The user's suction pipe, with a male ISO 228 G 1 1/4 thread, screws into this connection on top of a vacuum pump, which draws 90 m³/h of damp, dusty air and goes down to 0.5 mbar. Centred on one vertical axis, the pump's flat top face has four M6 threads on a 66 mm square and a 68 x 3 mm O-ring in a groove, and inside that ring a check valve closes upward against this part with a 42 x 3 mm O-ring and a 43.8 mm boss. A conical strainer, with a 38 mm rim 0.5 mm thick, and its 38 x 1.5 mm circlip must come out from above, a dust cap grips a neck of 59 mm, and the hood leaves an opening 96 mm wide; 400 pumps are built a year.

This part joins a square foot to a round neck. Sand casting it in A356 on a core gives both shapes and the throat near size, so little is left to turn.

The underside is one flat face, because both O-rings sit in the neighbouring parts. A 34 mm throat leaves a land nearly 5 mm wide for the valve's boss to stop on. Air passes it at 0.025 m³/s / 908 mm² = 28 m/s.

At 10 mm height the bore widens to 38 mm, and the strainer's rim rests on the 2 mm ledge. The circlip's groove follows directly above the rim. The pipe thread is 21 mm long, about nine turns, and ends in a relief where the tool runs out. The neck round it keeps at least 7 mm of wall.

The screws sit on lugs 13 mm high. Above them the body is scooped out to a 10 mm radius round each screw, for head and key.

The part in FreeCAD (millimetres):

```python
"""Inlet flange."""

import math

import FreeCAD as App
import Part
from FreeCAD import Vector

STOCK = 2.5
DRAFT = 1
INLET_W = 84
INLET_PITCH = 66
INLET_LUG, INLET_T, INLET_H, NECK_D, SCALLOP_R = 13, 24, 43, 59, 10
NECK_GROOVE = (56, 30, 33)  # diameter, from, to
INLET_THREAD = 41.91
THREAD_FROM = 22
THROAT_D = 34
SCREEN_Z = 10
SCREEN_BORE = 38
CLIP_GROOVE = (40, 10.5, 12.1)
RELIEF = (42.5, 17, 22)
BOTH = (-1, 1)
TAPER = math.tan(math.radians(2 * DRAFT))


def square(pitch):
    return [(i * pitch / 2, j * pitch / 2) for i in BOTH for j in BOTH]


def rounded(quarter, z):
    """A wire with rounded square corners, from the (x, y, radius) corners of one quarter."""
    corners = []
    for _ in range(4):
        corners += quarter
        quarter = [(-y, x, r) for x, y, r in quarter]
    points = [Vector(x, y, z) for x, y, _ in corners]
    arcs = []
    for i, (_, _, r) in enumerate(corners):
        p = points[i]
        back = (points[i - 1] - p).normalize()
        ahead = (points[(i + 1) % len(points)] - p).normalize()
        middle = p + (back + ahead) * (r * (1 - math.sqrt(0.5)))
        arcs.append((p + back * r, middle, p + ahead * r))
    edges = []
    for i, arc in enumerate(arcs):
        edges.append(Part.Arc(*arc).toShape())
        edges.append(Part.LineSegment(arc[2], arcs[(i + 1) % len(arcs)][0]).toShape())
    return Part.Wire(edges)


def scalloped(inset):
    side = (INLET_W + 1) / 2 - inset
    arm = INLET_PITCH / 2 - SCALLOP_R - inset
    return [(side, arm, 5 - inset), (arm, arm, SCALLOP_R + inset), (arm, side, 5 - inset)]


def lugged(inset):
    side = (INLET_W + 1) / 2 - inset
    return [(side, side, 9 - inset)]


def drafted(outline, top):
    """A drafted body from the stock's underside up to top."""
    inset = (top + STOCK) * TAPER
    return Part.makeLoft([rounded(outline(0), -STOCK), rounded(outline(inset), top)], True, True)


def ring(bore, d, h, z=0):
    base = Vector(0, 0, z)
    return Part.makeCylinder(d / 2, h, base).cut(Part.makeCylinder(bore / 2, h, base))


def inlet_casting():
    body = drafted(scalloped, INLET_T)
    rim = [e for e in body.Edges if all(abs(v.Z - INLET_T) < 1e-4 for v in e.Vertexes)]
    body = body.makeFillet(2, rim)
    lugs = drafted(lugged, INLET_LUG + 2)  # screw lugs
    neck_r = NECK_D / 2 + STOCK
    neck_h = INLET_H + STOCK - INLET_T
    neck = Part.makeCone(neck_r, neck_r - neck_h * TAPER, neck_h, Vector(0, 0, INLET_T))
    return body.fuse(lugs).removeSplitter().fuse(neck).removeSplitter()


# Face off both ends
flange = inlet_casting().common(
    Part.makeBox(2 * INLET_W, 2 * INLET_W, INLET_H, Vector(-INLET_W, -INLET_W, 0))
)

for d, low, high in (NECK_D, INLET_T + 1, INLET_H), NECK_GROOVE:
    flange = flange.cut(ring(d, INLET_W, high - low, low))

for d, low, high in (
    (THROAT_D, 0, INLET_H),
    (SCREEN_BORE, SCREEN_Z, INLET_H),
    CLIP_GROOVE,
    RELIEF,
    (INLET_THREAD, THREAD_FROM, INLET_H),
):
    flange = flange.cut(Part.makeCylinder(d / 2, high - low, Vector(0, 0, low)))

# Spot faces and screw holes
for x, y in square(INLET_PITCH):
    seat = Vector(x, y, INLET_LUG)
    flange = flange.cut(Part.makeCylinder(14 / 2, 5, seat))
    flange = flange.cut(Part.makeCylinder(6.6 / 2, INLET_LUG + 0.5, seat, Vector(0, 0, -1)))

result = flange.removeSplitter()
Part.show(result)
```
